- Closes the front of a robot tool's electronics housing and carries its data socket and status lights.
- Datum: middle of the housing's top edge.
- Housing end: 114.6 mm wide, sides 25 mm high, then 45° inward to a 20 mm flat at depth 72.3. Its corners are rounded, 6 mm at the top and 2.5 mm elsewhere. Its wall is 2.5 mm thick.
- Threads in the housing: M4 at x ±51.3, depth 6, and at x 0, depth 66.3, all inside the wall line.
- M8 panel socket at x 0, depth 35: 10 mm thread, 13.5 mm flange with its own O-ring, nut from inside. The cable plug may be knocked.
- Lamps on the board behind, 12.5 mm left and right of the socket's centre, must be visible.
- A 31.5 × 10 mm name badge, 0.25 mm thick, centred at depth 52.8.
- The housing's 45° sides carry the tools: face 1 on the left, face 2 on the right. Dots on the cover must tell them apart.
- Coolant spray, IP66; no inside pressure.
- 400 a year; light.

Water is the main load here, since no pressure acts inside. The cover is milled from 6061 plate and black anodised. It is 6 mm thick at the rim and round the screws, and pocketed to 1.6 mm over most of the rest to save mass.

The rim is 3.2 mm wide. Its groove, 1.35 wide and 0.75 deep, squeezes a 1 mm cord by 25 % on the housing's 2.5 mm wall. The three screws lie inside that seal, so water could follow them in; each hole has a 6.5 × 0.8 mm seat for an O-ring under the head.

A thin floor would bend if the plug were hit, so an 18.5 mm boss, 3 mm thick, surrounds the socket hole; the recess for the socket's flange leaves 2.6 mm under it. Two curved slots, 4 mm wide, take the light windows beside it. These have a lip, and are glued in from inside all round to keep the water out. The badge lies in a recess 0.3 mm deep, which protects its edge from wiping.

The model, in FreeCAD:

```python
"""Front cover."""

import FreeCAD as App
import Part
from FreeCAD import Vector
from math import cos, radians, sin, sqrt, tan

M2_5 = (2.5, 0.45)
M3 = (3, 0.5)
M4 = (4, 0.7)
M6 = (6, 1)
CLEAR = {M2_5: 2.9, M3: 3.4, M4: 4.5, M6: 6.6}
GROOVE = {1: (1.35, 0.8), 1.5: (2, 1.2), 2: (2.65, 1.75)}  # O-ring cord: groove width, gland depth; this cover uses only the width for 1 mm cord
FACE_X = 33.65
FACE_Z = 48.64
UPRIGHT = 25
FLAT = 20
CORNER_R = 6
EDGE_R = 2.5
HALF_W, HEIGHT = FACE_X + FACE_Z - UPRIGHT, FACE_X + FACE_Z - FLAT / 2
COVER_T, COVER_BEVEL, SCREW_INSET = 6, 2, 6
COVER_FLOOR, COVER_RIM, COVER_R, SEAL_INSET = 1.6, 3.2, 3.3, 1.5
COVER_SCREWS = [(SCREW_INSET - HALF_W, -SCREW_INSET), (HALF_W - SCREW_INSET, -SCREW_INSET), (0, SCREW_INSET - HEIGHT)]
COVER_BORE = 8.6
COVER_SINK = 3.3
COVER_GLAND, SCREW_SEAL_SEAT = 0.75, (6.5, 0.8)  # the screws stand inside the rim's seal, so each has an O-ring under its head
SOCKET_AT, SOCKET_HOLE, SOCKET_FACE, SOCKET_SINK = (0, -35), 10.1, 16.6, 0.4
SOCKET_BOSS, SOCKET_BOSS_T = 18.5, 3  # takes a knock on the plug
WINDOW_R = 12.5
WINDOW_ARC = 16
WINDOW_W = 4
BADGE, BADGE_AT, BADGE_DEEP = (31.5, 10), (0, -52.8), 0.3
BADGE_R, BADGE_PLAY = 0.6, 0.3  # the milled recess has round corners
MARKS, MARK_D, MARK_DEEP = [(-52.6, -23), (52.6, -23), (49.4, -26.2)], 2, 0.5  # one dot for face 1, two for face 2


def shape(corners, z=0.0):
    """A polygon at height z; the third number rounds that corner."""
    points = [Vector(x, y, z) for x, y, r in corners]
    arcs = []
    for i, (x, y, r) in enumerate(corners):
        p = points[i]
        a = (points[i - 1] - p).normalize()
        b = (points[(i + 1) % len(points)] - p).normalize()
        half = a.getAngle(b) / 2
        run = r / tan(half)
        middle = p + (a + b).normalize() * (r / sin(half) - r)
        arcs.append((p + a * run, middle, p + b * run))
    edges = []
    for i, arc in enumerate(arcs):
        edges.append(Part.Arc(*arc).toShape())
        edges.append(Part.LineSegment(arc[2], arcs[(i + 1) % len(arcs)][0]).toShape())
    return Part.Face(Part.Wire(edges))


def both_sides(half):
    return [*half, *[(-c[0], *c[1:]) for c in reversed(half)]]


def drilled(spots, z, d, depth):
    """Flat-bottomed holes that go down from height z."""
    return [Part.makeCylinder(d / 2, depth, Vector(x, y, z - depth)) for x, y in spots]


def wedge_outline(inset=0.0, r=EDGE_R):
    """The six-sided front outline, so far inside the body's skin."""
    x, low, reach = HALF_W - inset, HEIGHT - inset, FACE_X + FACE_Z - inset * sqrt(2)
    return both_sides([(reach - low, -low, r), (x, x - reach, r), (x, -inset, CORNER_R - inset)])


def cover_pocket():
    x, reach, boss = HALF_W - COVER_RIM, FACE_X + FACE_Z - COVER_RIM * sqrt(2), 2 * SCREW_INSET - 0.3
    return shape(both_sides([(reach - HEIGHT + boss, boss - HEIGHT, COVER_R), (x, x - reach, COVER_R), (x, -boss, COVER_R), (HALF_W - boss, -boss, COVER_R), (HALF_W - boss, -COVER_RIM, COVER_R)]))


def seal_line(grow=0.0):
    return shape(wedge_outline(SEAL_INSET - grow, 2 + grow))


def cover_blank():
    """The cover before its boss, windows and badge recess. z = 0 lies on the housing, and depths run along -y."""
    width = GROOVE[1][0]
    up = Vector(0, 0, 1)
    cover = shape(wedge_outline()).extrude(up * COVER_T)
    top_edges = [e for e in cover.Edges if e.BoundBox.ZMin > COVER_T - 0.01]
    cover = cover.makeChamfer(COVER_BEVEL, top_edges)
    cover = cover.cut(cover_pocket().extrude(up * (COVER_T - COVER_FLOOR)))
    groove = seal_line(width / 2).extrude(up * COVER_GLAND).cut(seal_line(-width / 2).extrude(up * COVER_GLAND))
    cover = cover.cut(groove)
    for holes in (
        drilled(COVER_SCREWS, COVER_T, COVER_BORE, COVER_SINK),
        drilled(COVER_SCREWS, COVER_T, CLEAR[M4], COVER_T),
        drilled(COVER_SCREWS, COVER_T - COVER_SINK, *SCREW_SEAL_SEAT),
        drilled(MARKS, COVER_T, MARK_D, MARK_DEEP),
    ):
        for hole in holes:
            cover = cover.cut(hole)
    return cover


def polar(r, angle):
    return Vector(r * cos(radians(angle)), r * sin(radians(angle)), 0)


def window_outline():
    """An arc-shaped slot that is concentric with the socket, drawn about the socket's middle."""
    a, r = WINDOW_ARC / 2, WINDOW_W / 2
    inner, outer = WINDOW_R - r, WINDOW_R + r
    edges = [
        Part.Arc(polar(outer, -a), polar(outer, 0), polar(outer, a)).toShape(),
        Part.Arc(polar(outer, a), polar(WINDOW_R, a) + polar(r, a + 90), polar(inner, a)).toShape(),
        Part.Arc(polar(inner, a), polar(inner, 0), polar(inner, -a)).toShape(),
        Part.Arc(polar(inner, -a), polar(WINDOW_R, -a) + polar(r, -a - 90), polar(outer, -a)).toShape(),
    ]
    return Part.Face(Part.Wire(edges))


WINDOWS = [App.Placement(Vector(*SOCKET_AT, COVER_T - COVER_FLOOR), App.Rotation(Vector(0, 0, 1), angle)) for angle in (180, 0)]


def badge_recess():
    x, y = [size / 2 + BADGE_PLAY for size in BADGE]
    r = BADGE_R + BADGE_PLAY
    return shape([(BADGE_AT[0] + i * x, BADGE_AT[1] + j * y, r) for i, j in ((-1, -1), (1, -1), (1, 1), (-1, 1))], COVER_T)


cover = cover_blank()
boss = Part.makeCylinder(SOCKET_BOSS / 2, SOCKET_BOSS_T, Vector(*SOCKET_AT, COVER_T - SOCKET_BOSS_T))
cover = cover.fuse(boss).removeSplitter()
cover = cover.cut(Part.makeCone(SOCKET_FACE / 2, SOCKET_FACE / 2 + SOCKET_SINK, SOCKET_SINK, Vector(*SOCKET_AT, COVER_T - SOCKET_SINK)))
cover = cover.cut(Part.makeCylinder(SOCKET_HOLE / 2, COVER_T, Vector(*SOCKET_AT, 0)))
for window in WINDOWS:
    slot = window_outline().extrude(Vector(0, 0, COVER_FLOOR))
    cover = cover.cut(slot.transformed(window.toMatrix()))
cover = cover.cut(badge_recess().extrude(Vector(0, 0, -BADGE_DEEP)))

result = cover
Part.show(result)
```
